Hangs one end of a weld table from an earthed drive flange. Datum: the axis, at the plate's back.

- Back: insulator with a 59.85 mm collar, 12 mm long. Three insulating bushes, 22.05 mm in diameter, enter 18.5 mm on a 168 mm circle at 20, 140 and 260 degrees.
- Six screws in 16.3 mm sleeves pass on a 100 mm circle from 90 degrees.
- Front: they clamp through a 2 mm sheet, 137.7 mm across. On it stands a spatter cap, 138.1 mm across, held by its rim. Sheet and cap together are 30.5 mm deep.
- The table's end is 48 mm in front of the datum.
- A shelf, 25.4 mm thick and 190.5 mm wide, is welded to the front, its top 150.4 mm below the axis.
- Load: 5.4 kN on the shelf, 80 mm from the datum; 2,450 N m about the axis.
- 300 a year.

Space in front decides the shape. The stack of sheet and cap needs 30.5 of the 48 mm, so at most 17.5 mm of plate can lie under it. Yet the bushes want 18.5 mm of depth. A 25.4 mm plate with a pocket 138 mm across and 12 mm deep serves both: 13.4 mm remain under the stack, 4 mm stay free before the table, and the pocket's wall grips the cap.

The bush seats are blind, 22 mm by 19 mm deep, with 4 mm of steel between them and the pocket.

S235 bright bar, 190.5 mm wide, needs no work on its edges. It runs from 73 mm above the axis to 190 below, leaving 14 mm under the shelf for a weld. A groove 5 mm deep places the shelf. There the load bends the remaining 20.4 mm with 5.4 kN × 70 mm = 380 N m, or 29 MPa.

Welding pulls the plate, so the 60 mm pilot and the seats are bored afterwards, in one set-up.

CAD program (build123d, mm):

```python
"""Bracket plate. The head's, which is insulated from its flange."""

import math
from typing import NamedTuple
from build123d import *

class Holes(NamedTuple):
    """Like holes in one face. "out" is the face's normal; the depth of a blind tapped hole is that of its thread."""

    spots: list
    d: float
    depth: float
    out: tuple = (0, 0, 1)
    tapped: bool = False
    blind: bool = False
    reamed: bool = False
    counterbore: tuple = None
    countersink: float = None
    fine: float = None

    @property
    def pitch(self):
        return self.fine or PITCH[self.d]

    @property
    def tap_drill(self):
        return self.d - self.fine if self.fine else TAP_DRILL[self.d]


def ring(circle, count, z, first=0, centre=(0, 0)):
    """Evenly spaced spots on a bolt circle."""
    return [polar(circle, first + 360 * k / count, z, centre) for k in range(count)]


def polar(circle, angle, z, centre=(0, 0)):
    return (centre[0] + circle / 2 * math.cos(math.radians(angle)), centre[1] + circle / 2 * math.sin(math.radians(angle)), z)


def lifted(spots, z):
    return [(x, y, z) for x, y, _ in spots]


DOWN = (0, 0, -1)
PITCH = {4: 0.7, 5: 0.8, 6: 1, 8: 1.25, 10: 1.5, 12: 1.75}
TAP_DRILL = {4: 3.3, 5: 4.2, 6: 5, 8: 6.8, 10: 8.5, 12: 10.2}
RUN_OUT = 2  # pitches drilled past a blind thread
LEAD_IN = 0.5
SKIM = 1  # milled off the shelf's top after welding
WALL_T = 7.94
PAD_T = 15.88
BRACKET_T = 25.4
FRAME_DROP = 45
TUBE_H = 82.55
TUBE_Y = -FRAME_DROP - WALL_T - TUBE_H / 2
PAD_Y = TUBE_Y - TUBE_H / 2 - PAD_T
BRACKET_W, BRACKET_TOP, BRACKET_BOTTOM, BRACKET_R = 190.5, 73, -190, 6
BRACKET_PILOT = 60
BRACKET_SPOTS = ring(100, 6, BRACKET_T, 90)
POCKET_D, POCKET_DEPTH = 138, 12  # for the sheet and the spatter cap
BRACKET_WEB = BRACKET_T - POCKET_DEPTH
BRACKET_HOLES = Holes(lifted(BRACKET_SPOTS, BRACKET_WEB), 16.5, BRACKET_WEB)
BUSH_SEATS = Holes(ring(168, 3, 0, 20), 22, 19, DOWN, blind=True)  # for the insulating bushes
GROOVE_W, GROOVE_DEPTH = BRACKET_T + 0.2, 5  # locates the shelf for welding
GROOVE_Y = PAD_Y + SKIM - BRACKET_T / 2


def drill(*patterns):
    """Cuts hole patterns into the piece being built."""
    for holes in patterns:
        down = (Align.CENTER, Align.CENTER, Align.MAX)
        with Locations(*[Plane(spot, z_dir=holes.out) for spot in holes.spots]):
            Cylinder(holes.d / 2, holes.depth, align=down, mode=Mode.SUBTRACT)
            if holes.tapped and holes.blind:
                Cylinder(holes.tap_drill / 2, holes.depth + RUN_OUT * holes.pitch, align=down, mode=Mode.SUBTRACT)
            if holes.counterbore:
                Cylinder(holes.counterbore[0] / 2, holes.counterbore[1], align=down, mode=Mode.SUBTRACT)
            if holes.countersink:
                Cone(holes.d / 2, holes.countersink / 2, (holes.countersink - holes.d) / 2, align=down, mode=Mode.SUBTRACT)


def rims(part, *circles):
    """The round edges at these (diameter, z)."""
    return [e for e in part.edges().filter_by(GeomType.CIRCLE) if any(math.dist((2 * e.radius, e.arc_center.Z), circle) < 1e-3 for circle in circles)]


def bracket_blank():
    """Centred on its flange by the pilot bore; the shelf is welded into the groove."""
    with BuildPart() as part:
        with BuildSketch():
            with Locations((0, (BRACKET_TOP + BRACKET_BOTTOM) / 2)):
                RectangleRounded(BRACKET_W, BRACKET_TOP - BRACKET_BOTTOM, BRACKET_R)
            Circle(BRACKET_PILOT / 2, mode=Mode.SUBTRACT)
        extrude(amount=BRACKET_T)
        chamfer(rims(part, (BRACKET_PILOT, 0)), LEAD_IN)
        with Locations((0, GROOVE_Y, BRACKET_T)):
            Box(BRACKET_W, GROOVE_W, 2 * GROOVE_DEPTH, mode=Mode.SUBTRACT)
    return part.part


with BuildPart() as part:
    add(bracket_blank())
    with Locations((0, 0, BRACKET_T)):
        Hole(POCKET_D / 2, POCKET_DEPTH)
    drill(BRACKET_HOLES, BUSH_SEATS)
    chamfer(rims(part, (BUSH_SEATS.d, 0), (POCKET_D, BRACKET_T)), LEAD_IN)

result = part.part
```
